A magnetic encoder reads the angle of a motor shaft from a small magnet on the shaft's end. The part wanted holds that magnet. Measure rearward from the shaft's last shoulder.
- Shaft tail: 3.98 mm across, 3.4 mm long. The shoulder in front of it is 5.2 mm across at its face.
- Magnet: disc 6.0 mm across, 2.5 mm thick, magnetised across its diameter. It must run true to the shaft.
- Sensor board: its face lies at 9.1 mm. The magnet's face must stand 2.9 mm short of it, with the chip in between.
- Surroundings: fixed posts leave 14 mm of diameter; the motor's cover ends 0.8 mm in front of the shoulder.
- The field towards the sensor must not be weakened.
- 8,000 rpm, -20 to 105 °C, 10,000 a year.

Steel round the magnet would draw its field away from the sensor, so the hub is brass, which also turns quickly at this volume.

Its length follows from the gap: 9.1 - 2.9 = 6.2 mm from shoulder to magnet face. A pocket 2.5 mm deep takes the magnet flush, and the remaining 3.7 mm is a 4 mm bore for the tail. The tail ends 0.3 mm before the magnet, so the hub always seats on the shoulder and the gap to the sensor stays as set.

The pocket is 6.05 mm across, which leaves a film for adhesive. Bore and pocket are cut in one chucking, because any offset between them would show as an error in angle. An 8 mm outside gives almost 1 mm of wall round the magnet and stays well inside the 14 mm between the posts. Chamfers of 0.3 mm ease the hub onto the shaft and break its rims.

CAD program (build123d, mm):

```python
"""Encoder hub."""

from build123d import *

LEAD_IN = 0.3
HUB_BORE = 4
HUB_D, HUB_LENGTH = 8, 6.2
TARGET_THICK = 2.5
TARGET_POCKET_D = 6.05


def half_section(*corners):
    """The section of a round piece, from its corners as (diameter, z)."""
    with BuildSketch(Plane.XZ) as section:
        with BuildLine():
            Polyline(*[(d / 2, z) for d, z in corners], close=True)
        make_face()
    return section.sketch


def rims(piece, *corners):
    """The circular edges at these corners (diameter, z)."""
    circles = piece.edges().filter_by(GeomType.CIRCLE)
    return [e for e in circles for d, z in corners if abs(e.radius - d / 2) < 1e-3 and (e.arc_center - Vector(0, 0, z)).length < 1e-3]


pocket = HUB_LENGTH - TARGET_THICK
with BuildPart() as hub:
    revolve(half_section(
        (HUB_BORE, 0), (HUB_D, 0), (HUB_D, HUB_LENGTH), (TARGET_POCKET_D, HUB_LENGTH), (TARGET_POCKET_D, pocket), (HUB_BORE, pocket)), Axis.Z)
    chamfer(rims(hub, (HUB_BORE, 0), (HUB_D, 0), (HUB_D, HUB_LENGTH)), LEAD_IN)

result = hub.part
```
